A homogenizer's motor head rides up and down by 100 mm on a single upright, which this brief describes. Heights are from the top of the moving plate below it.

- Below: a 10 mm plate. Above: the head's 8 mm base plate, with its underside at 176 mm. Both have two 4.5 mm holes, 9 mm in front of and behind the axis, and an 8 mm hole on the axis. M4 x 20 screws come through the 4.5 mm holes, with their heads on the plates' far sides.
- A 6 mm motor lead must pass from one plate to the other, protected.
- The upright slides through a 34 mm hole in a fixed cover. A rubber ring will close the gap.
- The head weighs about 40 N and hangs forward, which makes 5 N m. Its cutter is 313 mm below the base plate, at the end of a sleeve that runs in a throat with 1.5 mm of clearance all round.
- Solvent splashes. 25 a year.

Stiffness decides the diameter, since any lean shows at the cutter. I take 28 mm stainless 303, turned smooth, so it neither rusts nor wears the rubber ring; the 34 mm hole leaves 3 mm for that ring.

Under 5 N m the top leans by 5,000 x 176 / (193,000 x 29,970) = 0.00015 rad. Over 313 mm that moves the cutter 0.05 mm, little against 1.5 mm.

An 8 mm bore carries the lead inside, where the cover's edge can't chafe it as the head moves. Each end has two M4 threads, 9 mm from the axis, midway in the wall with 3 mm of steel on either side. They lie in line with the overhang. The rear screw therefore works on a lever of 14 + 9 = 23 mm about the front edge and holds 5,000 / 23 = 220 N. The threads are 11.5 mm deep below and 13.5 mm above.

The part in build123d (millimetres):

```python
"""Lift post, with z = 0 on the lower plate. It is drawn a quarter turn round: its x axis points to the homogenizer's rear."""

from build123d import *

UP = (0, 0, 1)
DOWN = (0, 0, -1)
REAR = (0, 1, 0)
RIGHT = (1, 0, 0)
PITCH = {3: 0.5, 4: 0.7, 5: 0.8, 6: 1, 8: 1.25}
BENCH_Z = 640
PLINTH_H = 37
FLOOR_Z = BENCH_Z + PLINTH_H
LIFT_T = 12
YOKE_H = 185
YOKE_Z = 105
MIXER_LIFT_Z = FLOOR_Z + LIFT_T
CAP_PLATE_Z, CAP_PLATE_T = MIXER_LIFT_Z + YOKE_Z + YOKE_H, 10
LIFT_POST_D = 28
LIFT_POST_SCREW = 9
MIXER_HEAD_Z = 1163
MIXER_BASE_Z = MIXER_HEAD_Z + 2
BASE = (Align.CENTER, Align.CENTER, Align.MIN)


def facing(point, way, x=None):
    """A place at point whose z axis looks along way."""
    return Plane(point, x or (REAR if abs(way[0]) > 0.999 or way[0] and way[2] else RIGHT if way[0] == 0 else UP), way).location


def level(points, z):
    return [(x, y, z) for x, y in points]


def bosses(d, points, height, way=UP, mode=Mode.ADD):
    with Locations(*[facing(p, way) for p in points]):
        Cylinder(d / 2, height, align=BASE, mode=mode)


def drilled(d, points, depth, way=DOWN):
    bosses(d, points, depth, way, Mode.SUBTRACT)


def tapped(d, points, depth, way=DOWN, pitch=None):
    """Blind threads, with the core hole two pitches deeper."""
    pitch = pitch or PITCH[d]
    drilled(d, points, depth, way)
    drilled(d - pitch, points, depth + 2 * pitch, way)


def tube(d, bore, length):
    with BuildPart() as part:
        Cylinder(d / 2, length, align=BASE)
        drilled(bore, [(0, 0, length)], length)
    return part.part


LIFT_POST_SCREWS = [(-LIFT_POST_SCREW, 0), (LIFT_POST_SCREW, 0)]
LIFT_POST_Z = CAP_PLATE_Z + CAP_PLATE_T
LIFT_POST_L = MIXER_BASE_Z - LIFT_POST_Z

with BuildPart() as part:
    add(tube(LIFT_POST_D, 8, LIFT_POST_L))
    tapped(4, level(LIFT_POST_SCREWS, 0), 11.5, UP)
    tapped(4, level(LIFT_POST_SCREWS, LIFT_POST_L), 13.5)

result = part.part
```
